The rod links the piston of an air cylinder to its tool plate. It pushes with 1,257 N and pulls with 1,056 N, at up to 500 mm/s, and we need 20,000 a year. Measure from the end that meets the plate, z toward the piston.

At z = 0 the plate bears on the end face, and an M8 screw enters 13.5 mm. The rod slides in a 16 H8 aluminium bearing and a nitrile lip seal, which is pushed on over the plate end. It must finish at 16 e7.

The piston's front seat is at z = 59.8. From there its hole is 10.0 mm across to z = 64.3, then opens in a cone to 12 mm at z = 66, where the piston ends. The joint is permanent and must be airtight.

With the piston fully back, only the first 7 mm stand clear of the housing. A 14 mm spanner must hold the rod there while the screw is tightened.

C45 bright bar is turned at both ends, ground to 15.92 mm and hard-chromed by 20 microns, which brings it to 16 e7 and gives the seal a hard surface. The piston end and the thread are masked: chrome would make the press there 0.07 mm tight, and would crack as the lip is rolled out.

The piston end is a 10.03 mm spigot, wetted with anaerobic sealant and pressed 0.03 mm tight, so that it seals and squares the piston. Its shoulder passes the push on at about 11 MPa. A nut would need length behind the piston, so the spigot ends in a hollow lip, bored 7 mm and rolled out to 12 mm in the piston's cone. The pull loads the lip's neck to 1,056 / 37 = 29 MPa.

The plate end has an M8 thread 15.5 mm deep, 2 mm more than the screw needs. Two flats, 14 mm apart and 6.2 mm long, take the spanner. They run out at 45°, and the nose has a 30° ramp, so the seal's lip is lifted and not cut as it goes on.

The part in CadQuery (millimetres):

```python
"""Piston rod, as it is once its lip is rolled out in the piston.

A value for spigot_l draws it as turned, with a straight spigot of that length.
"""

from math import radians, tan
import cadquery as cq

STROKE = 35
ROD_D = 16
LEAD_IN = 0.3  # chamfer at the thread's mouth, and on the spigot's tip before it is rolled out
SEAL_RAMP = 30  # degrees, on the rod's nose
BUMPER_ROOM = 1.5
DRILL_POINT = 118
BODY_L = 29.5 + STROKE
PISTON_X = BODY_L - 13.5  # the piston's front, retracted
PISTON_L = 8
ANVIL_RELIEF = BUMPER_ROOM + 0.3  # recess in the piston's front; the rod's shoulder bears on its floor
PLATE_GAP = 7  # to the body, retracted
ROD_GROUND_D = ROD_D - 0.08  # 20 microns of polished hard chrome bring it to 16 e7
ROD_SHOULDER_Z = PLATE_GAP + PISTON_X + ANVIL_RELIEF
ROD_L = PLATE_GAP + PISTON_X + PISTON_L
ROD_RAMP = 1
ROD_FLATS = 14  # for a 14 mm spanner
ROD_FLATS_L = 6.2  # then a 45 degree run-out, which lifts the seal's lip as it goes on
ROD_THREAD = dict(d=8, pitch=1.25, depth=15.5, core=6.8, drilled=18)
SPIGOT_D = 10
SPIGOT_PRESS = 0.03  # in a reamed seat: the solid part of the spigot squares the piston, and seals
LIP_BORE = 7  # the spigot ends in a hollow rivet lip, which an orbital peen rolls out into the piston's cone
LIP_DEPTH = 2
FLARE_D = 12
FLARE_BORE = 9.2
FLARE_L = 1.7


def drill_point(d):
    """Length of a twist drill's point."""
    return d / 2 / tan(radians(DRILL_POINT / 2))


def tapped_hole(d, pitch, depth, core, drilled):
    """Half section of a blind, countersunk thread in the face z = 0."""
    return cq.Workplane("XZ").polyline([
        (0, 0), (d / 2 + LEAD_IN, 0), (d / 2, LEAD_IN), (d / 2, depth), (core / 2, depth),
        (core / 2, drilled), (0, drilled + drill_point(core))]).close()


spigot_l = None

r, spigot = ROD_GROUND_D / 2, (SPIGOT_D + SPIGOT_PRESS) / 2
if spigot_l:
    tip = ROD_SHOULDER_Z + spigot_l
    lip = [(spigot, tip - LEAD_IN), (spigot - LEAD_IN, tip), (LIP_BORE / 2, tip)]
else:
    lip = [(spigot, ROD_L - FLARE_L), (FLARE_D / 2, ROD_L), (FLARE_BORE / 2, ROD_L)]
hollow = [(LIP_BORE / 2, ROD_L - LIP_DEPTH), (0, ROD_L - LIP_DEPTH - drill_point(LIP_BORE))]
rod = (
    cq.Workplane("XZ")
    .polyline([(0, 0), (r - ROD_RAMP, 0), (r, ROD_RAMP / tan(radians(SEAL_RAMP))), (r, ROD_SHOULDER_Z),
               (spigot, ROD_SHOULDER_Z), *lip, *hollow])
    .close()
    .revolve(360, (0, 0, 0), (0, 1, 0))
    .cut(tapped_hole(**ROD_THREAD).revolve(360, (0, 0, 0), (0, 1, 0)))
)

flat, run_out = ROD_FLATS / 2, (ROD_D - ROD_FLATS) / 2
flats = (
    cq.Workplane("YZ")
    .polyline([(flat, 0), (flat + run_out, 0), (flat + run_out, ROD_FLATS_L + run_out), (flat, ROD_FLATS_L)])
    .close()
    .extrude(ROD_D / 2, both=True)
)
rod = rod.cut(flats).cut(flats.mirror("XZ"))

result = rod
```
